Two angular contact bearings carry the tool spindle of a packing robot, back to back, and this ring holds their inner rings apart. The spindle is 15 mm in diameter, the inner rings are 22 mm across at their faces, and the outer rings seat on a milled web, nominally 12 mm thick, whose real thickness differs from robot to robot. The bearings are matched for a light preload when both pairs of rings stand equally far apart, a screw clamps the inner rings and this piece together with about 5 kN, and the hall is damp; 50 robots are built a year.

In a back-to-back pair, a ring that is too long takes the preload away, and one that is too short adds to it. The length therefore can't follow the drawing: each spacer is ground 0 to 0.005 mm shorter than the measured web of its own robot, and the two stay together. At 50 a year, that matching costs less than holding every web to a few thousandths.

The rest is a plain turned sleeve in stainless steel 304, which won't rust in damp air. A 15.2 mm bore slides over the spindle. The outside is 19 mm, well inside the 22 mm of the inner rings, so it can't touch seals or outer rings. The wall's 102 mm² carries 5 kN at 49 MPa.

The model, in FreeCAD:

```python
"""Bearing spacer."""

import FreeCAD as App
import Part
from FreeCAD import Vector

HUB_REACH = 17
SPINDLE_D = 15
BEARING = 11


def make_bearing_spacer():
    """It is ground 0 to 0.005 shorter than the web between the seats of its own platform, so that the matched bearings keep their preload."""
    base = Vector(0, 0, BEARING - HUB_REACH)
    length = 2 * (HUB_REACH - BEARING)
    outside = Part.makeCylinder((SPINDLE_D + 4) / 2, length, base)
    inside = Part.makeCylinder((SPINDLE_D + 0.2) / 2, length, base)
    return outside.cut(inside)


result = make_bearing_spacer()
Part.show(result)
```
